- The end of a pipetting channel: it picks up disposable tips, and a piston moves inside it to draw liquid.
- Datum: underside of the pump body, z up.
- Pump body: bore 8 mm, 6 deep, on the nozzle's axis; an M3 set screw enters it sideways at z 3.
- Piston: 3 mm diameter. Its end travels from z −17 to z +1 and must be sealed by two O-rings, 3 × 1 mm, that can be changed.
- Tip socket: 4.6 mm at the mouth, narrowing to 4.08 mm over 5.5 mm. The nozzle's end lies at z −32.
- A stripper plate with a 5.5 mm hole slides along the nozzle; its underside goes from z −11 to −29.
- Seating a tip pushes up with 25 N.
- Wet, disinfected surroundings. 400 a year.

Everything lies on one axis, so pump cylinder and tip cone are a single turned piece of 303 stainless. A joint between them could leak air.

The cone grows from 4.2 to 4.8 mm and matches the socket's taper, so a tip wedges about 5 mm deep. Above it the body is 5.2 mm, which gives the stripper 0.15 mm all round.

A 9.5 mm collar bears on the pump body and takes the 25 N on 20 mm², about 1.2 MPa. The set screw then only stops the nozzle from being pulled out. Once it is loosened and the stripper is off, the nozzle draws out and its O-rings can be reached.

The rings lie at the top in a 4.7 mm recess, 2.6 mm deep, with a chamfered mouth. There they are squeezed from 1 to 0.85 mm. Below, the bore is 3.2 mm and ends 1.1 mm past the piston's lowest point, which keeps dead air small. A 1.5 mm hole, drilled from the other end, meets it.

The model, in build123d:

```python
"""Nozzle. Cylinder and tip cone in one, held by a set screw so that its O-rings can be changed; z = 0 is its seat under the pump body."""

import math
from build123d import *

DOWN = (0, 0, -1)
PISTON_D = 3
PISTON_L = 27
NOZZLE_L, NOZZLE_D, NOZZLE_TAPER, NOZZLE_HUB, NOZZLE_SPIGOT, SEAL_BORE, SEAL_LEAD_IN = 32, 5.2, (4.2, 4.8, 7), 8, 6, 4.7, 0.3
DRILL_POINT = math.tan(math.radians(20))
HANGING = (Align.CENTER, Align.CENTER, Align.MAX)
HOLE_TABLE = []
PROFILE_TABLE = []


def seat(spot, way, x_dir=None):
    return Plane(origin=spot, x_dir=x_dir, z_dir=way).location


def shop_holes(kind, places, d, depth, core=None, run_out=0, pitch=None):
    """Holes down from each place, entered in the hole table; a blind one runs on at its core size to the drill's point."""
    outline = [(0, 0), (d / 2, 0), (d / 2, -depth)]
    if core:
        outline += [(core / 2, -depth), (core / 2, -depth - run_out)] * bool(run_out) + [(0, -depth - run_out - core / 2 * DRILL_POINT)]
    else:
        outline += [(0, -depth)]
    with Locations(*places):
        add(Solid.revolve(Face(Wire.make_polygon([(r, 0, z) for r, z in outline])), 360, Axis.Z), mode=Mode.SUBTRACT)
    HOLE_TABLE.extend(dict(kind=kind, d=d, depth=depth, core=core, run_out=run_out, pitch=pitch, place=place) for place in places)


def drilled(places, d, depth, blind=False):
    shop_holes("drill", places, d, depth, d if blind else None)


def counterbored(places, d, depth):
    shop_holes("counterbore", places, d, depth)


def led_in(place, d, size):
    """The chamfer at a bore's mouth."""
    with Locations(place):
        Cone(d / 2 - size, d / 2 + size, 2 * size, align=HANGING, mode=Mode.SUBTRACT)


def turned(*outline):
    """Revolves an outline of radius and height about z."""
    revolve(Face(Wire.make_polygon([(r, 0, z) for r, z in outline])), Axis.Z)
    PROFILE_TABLE.append(outline)


small, large, cone = NOZZLE_TAPER
hub = NOZZLE_HUB / 2 - 0.015
with BuildPart() as nozzle:
    turned((0, -NOZZLE_L), (small / 2 - 0.3, -NOZZLE_L), (small / 2, 0.5 - NOZZLE_L), (large / 2, cone - NOZZLE_L), (NOZZLE_D / 2, cone - NOZZLE_L), (NOZZLE_D / 2, -3),
           (4.75, -3), (4.75, 0), (hub, 0), (hub, NOZZLE_SPIGOT - 0.4), (hub - 0.2, NOZZLE_SPIGOT - 0.1), (0, NOZZLE_SPIGOT - 0.1))
    top = [Pos(0, 0, NOZZLE_SPIGOT - 0.1)]
    drilled(top, PISTON_D + 0.2, PISTON_L - 3, blind=True)
    counterbored(top, SEAL_BORE, 2.6)
    led_in(top[0], SEAL_BORE, SEAL_LEAD_IN)
    drilled([seat((0, 0, -NOZZLE_L), DOWN)], 1.5, 14.5)

result = nozzle.part
```
